This hollow shaft carries one wrist motor's drive forward through a robot's forearm: 18 N m at most, 3,000 rpm. Positions are in mm forward of the motor plate's front face.

- Ball bearing, bore 45: -7 to 0.
- Belt pulley, bore 45: 0 to 22, key at 11.
- Ball bearing, bore 45: 1,018 to 1,034.
- Bevel gear, bore 45: 1,034.5 to 1,074, key at 1,055.
- Keys are 6 x 6 x 18, sunk 3.5.

A 20 mm shaft turns inside it, on 32 mm bearings in sleeves centred at 500 and 1,040. Each sleeve has an O-ring 36 across, which must go in uncut. The front sleeve is bonded and takes gear thrust. A gear hub 32 across enters the front end, and a coupling 32 across turns inside the rear end, from -2 to 88. From 25 to 975 a tube of 50 bore turns round it. Greased, indoors; five a year.

Torque hardly matters: 18 N m makes 1.6 MPa in a 45 x 35 mm tube. Whirling and room decide. Over about 1,030 mm between bearings the bare tube's first critical speed is near 6,500 rpm, and about 5,300 with the inner shaft's weight.

I saw it from hardened, ground tube, 1,081.5 mm long, so the bearing seats come finished. The 35 mm bore squeezes the rear sleeve's O-ring by 1 mm across. The front 40.5 mm is ground to 35.5 for the bonded sleeve, whose ring is squeezed by 0.5. The mouth and the shoulder there have 15° cones, which press the rings in without cutting them.

Two key seats are milled. They are the weak places, leaving 1.5 mm of wall at the rear and 1.25 at the front. The key's 800 N on 12 x 3.5 mm is only 19 MPa, so I accept that.

The model, in FreeCAD:

```python
"""Middle shaft, drawn along z, which points forward; z = 0 lies 230 mm forward of the motor plate's front face."""

import math
import FreeCAD as App
import Part
from FreeCAD import Vector

FOREARM = 1100
LEAD_IN = 0.5
KEY = (6, 6, 18, 3.5)  # DIN 6885 A: wide, high, long, sunk
X = Vector(1, 0, 0)
Z = Vector(0, 0, 1)


def turn(points):
    """Revolves a half section of (radius, z) about the z axis."""
    corners = [Vector(r, 0, z) for r, z in points]
    face = Part.Face(Part.makePolygon(corners + corners[:1]))
    return face.revolve(Vector(0, 0, 0), Z, 360)


def key(x, z):
    """A round-ended key along z, with its floor at x and its middle at z."""
    wide, high, long, _ = KEY
    r, c = wide / 2, (long - wide) / 2
    a, b = Vector(x, -r, z - c), Vector(x, -r, z + c)
    p, q = Vector(x, r, z + c), Vector(x, r, z - c)
    wire = Part.Wire([
        Part.LineSegment(a, b).toShape(),
        Part.Arc(b, Vector(x, 0, z + c + r), p).toShape(),
        Part.LineSegment(p, q).toShape(),
        Part.Arc(q, Vector(x, 0, z - c - r), a).toShape(),
    ])
    return Part.Face(wire).extrude(X * high)


FORE_REAR = -230
CROSS_X = -225
FORK_Y = 106
CARTRIDGE_L = 46
BEVEL_X = FOREARM + CROSS_X
SHAFT_TIP = 28
BELT_5_X = -228
# along the forearm
SHAFT_D, SHAFT_BORE = 45, 35
SHAFT_START, SHAFT_END = FORE_REAR - 7.5, BEVEL_X - SHAFT_TIP - 3
SHAFT_KEYS = (BELT_5_X + 9, BEVEL_X - 50)
CROSS_COLLAR = -CARTRIDGE_L - 2
INNER_BEARING = (20, 32, 7)
INNER_BEARING_X = BEVEL_X - FORK_Y - CROSS_COLLAR - INNER_BEARING[2]
SLEEVE_CORD = 2
SLEEVE_SEAT = (35.5, INNER_BEARING_X - INNER_BEARING[2] + LEAD_IN)  # ground into the middle shaft's front end: its diameter, and its shoulder
RING_D, RING_LEAD = INNER_BEARING[1] + 2 * SLEEVE_CORD, 15  # of the sleeves' O-rings; degrees


def ring_lead(d, mouth, z):
    """A cone that narrows from mouth, at z, to a bore of d, and squeezes an O-ring in without cutting it (ISO 3601-2)."""
    return [(d / 2, z - (mouth - d) / 2 / math.tan(math.radians(RING_LEAD))), (mouth / 2, z)]


# the shoulder, and the mouth under its countersink
shoulder = ring_lead(SHAFT_BORE, *SLEEVE_SEAT)
mouth = ring_lead(SLEEVE_SEAT[0], RING_D, SHAFT_END - LEAD_IN)

shaft = turn([
    (SHAFT_BORE / 2, SHAFT_START),
    (SHAFT_D / 2 - LEAD_IN, SHAFT_START),
    (SHAFT_D / 2, SHAFT_START + LEAD_IN),
    (SHAFT_D / 2, SHAFT_END - LEAD_IN),
    (SHAFT_D / 2 - LEAD_IN, SHAFT_END),
    (RING_D / 2 + LEAD_IN, SHAFT_END),
    *reversed(mouth),
    *reversed(shoulder),
])
for z in SHAFT_KEYS:
    shaft = shaft.cut(key(SHAFT_D / 2 - KEY[3], z))

result = shaft
Part.show(result)
```
